Each wheel of a 165 kg site machine runs on a fixed axle that stands out sideways from an upright post. The post is a weldable 50 mm square steel tube with a 3.2 mm wall and a 24 mm hole through both side walls. Measured from the post's centreline, the middle of the wheel lies 73 mm out. The wheel is bought, with a 20 mm bore and a hub 70 mm long over its bearings' inner rings, which are 28.6 mm across.

The wheel must spin freely and come off outward with a spanner after a puncture. At worst the whole machine rests on one wheel at a kerb, which is 1.6 kN. It works in mud and rain, and we need 400 a year.

The stress is highest at the root of the 20 mm journal, 35 mm from the wheel's middle: 1.6 kN × 35 mm = 56 N m, or 72 MPa. S355 bar carries that easily and welds to the post, so I turn the axle from bar and leave it unhardened.

A 23.9 mm shank passes through both walls and stands 5 mm out at the back, which leaves room for a weld there. A 29 mm collar stops against the post's outer face and ends 38 mm from its centreline, where the hub begins. The journal is 19.96 mm across and 70.1 mm long. A washer then clamps against the journal's end and not against the bearings, so the hub keeps 0.1 mm of play however hard the nut is tightened. The last 20 mm are M12, enough for a washer and a lock nut.

The part in OpenSCAD (millimetres):

```openscad
// Stub axle.

$fn = 96;

BASE_W = 434;
RUNNER = 60;
RUNNER_X = (BASE_W - RUNNER) / 2;
LEG = 50;
HUB_L = 70;
WHEEL_X = 260;
HUB_PLAY = 0.1;
HUB_START = WHEEL_X - RUNNER_X - HUB_L / 2;

inner = -LEG / 2 - 5;
end = HUB_START + HUB_L + HUB_PLAY;

// Half the section of a round piece, as [radius, z].
module half_section() {
    polygon([
        [0, inner],
        [11.95 - 1, inner], [11.95, inner + 1],
        [11.95, LEG / 2],
        [14.5 - 0.5, LEG / 2], [14.5, LEG / 2 + 0.5],
        [14.5, HUB_START - 1], [14.5 - 1, HUB_START],
        [9.98, HUB_START],
        [9.98, end - 1], [9.98 - 1, end],
        [6, end],
        [6, end + 20 - 1.2], [6 - 1.2, end + 20],
        [0, end + 20]
    ]);
}

module axle() {
    rotate_extrude() half_section();
}

axle();
```
